We want one screw to cage a return spring, stop a piston and set its stroke. Datum: the cylinder's end face, outward positive.

The end cap has an M6 thread from 29.5 to 38.5, and a boss ending at 44, where a blind M6 lock nut goes on; the nut's thread reaches into the boss and runs from 39 to 55.5. The spring pushes a cup inward along the screw; the inside of its end wall is at -3.2 with the piston home, and its hole is 7 mm. The piston's face starts at -38.5 and must stop at -8.0.

In assembly the screw is driven from the piston's side with the spring squeezed. Later, buyers adjust it from outside: 3.9 mm inward or 5.7 mm outward. Stopping the piston pushes on it with 1,310 N; a removed cap leaves 203 N of spring pulling. Yearly need: 12,000.

At 12,000 a year a long headed screw is cold-headed and thread-rolled. It is 23MnB4, hardened to class 8.8 and zinc plated.

The head is 10 mm across and 4 mm high. Its end stands at -8.0 to stop the piston, and its other face at -4.0, just short of the cup. It is wider than the cup's 7 mm hole, so it cages the spring. The stop load is 1,310 / 20.1 = 65 MPa in the thread.

From the head, the screw is 53 mm long and ends at 49, which leaves 5 mm outside the boss and 10 mm in the nut's thread; turned fully inward, it still has 6 mm there. The first 26.5 mm is plain, at the 5.35 mm rolling diameter. Turned fully outward, the thread still begins before the cap's does, so it does not bind.

A 4 mm hexagon in the head serves assembly. A 1 mm slot in the tip takes the buyer's screwdriver.

The part in CadQuery (millimetres):

```python
"""Loading screw. M6, with a plain shank for all but the last 6 mm of the cup's run. A key in the head drives it while a press holds the spring squeezed; a screwdriver in the tip sets the stroke.

z runs outward from the head's outer face, which stands 4 mm inside the cylinder's end face.
"""

import math

import cadquery as cq

LOADER_LENGTH, LOADER_HEAD_D, LOADER_HEAD, LOADER_BLANK, LOADER_NECK = 53, 10, 4, 5.35, 26.5
LOADER_KEY, LOADER_KEY_DEPTH, LOADER_SLOT, LOADER_SLOT_DEPTH = 4, 2.4, 1, 2

head, neck = LOADER_HEAD_D / 2, LOADER_BLANK / 2
neck_root = cq.selectors.BoxSelector((-head, -head, -0.1), (head - 1, head - 1, 0.1), boundingbox=True)
blank = (
    cq.Workplane("XY", origin=(0, 0, -LOADER_HEAD))
    .circle(head)
    .extrude(LOADER_HEAD)
    .faces("<Z")
    .edges()
    .fillet(0.4)
    .faces(">Z")
    .workplane()
    .circle(neck)
    .extrude(LOADER_NECK)
    .edges(neck_root)
    .fillet(0.2)
    .faces(">Z")
    .workplane()
    .circle(3)
    .extrude(LOADER_LENGTH - LOADER_NECK)
)

key_corner = LOADER_KEY / 2 / math.cos(math.radians(30))
key = (
    cq.Workplane("XY", origin=(0, 0, -LOADER_HEAD))
    .polyline([
        (key_corner * math.cos(math.radians(a)), key_corner * math.sin(math.radians(a)))
        for a in range(0, 360, 60)
    ])
    .close()
    .extrude(LOADER_KEY_DEPTH)
)
slot = (
    cq.Workplane("XY", origin=(0, 0, LOADER_LENGTH))
    .rect(LOADER_HEAD_D, LOADER_SLOT)
    .extrude(-LOADER_SLOT_DEPTH)
)
screw = blank.cut(key).cut(slot)

result = screw
```
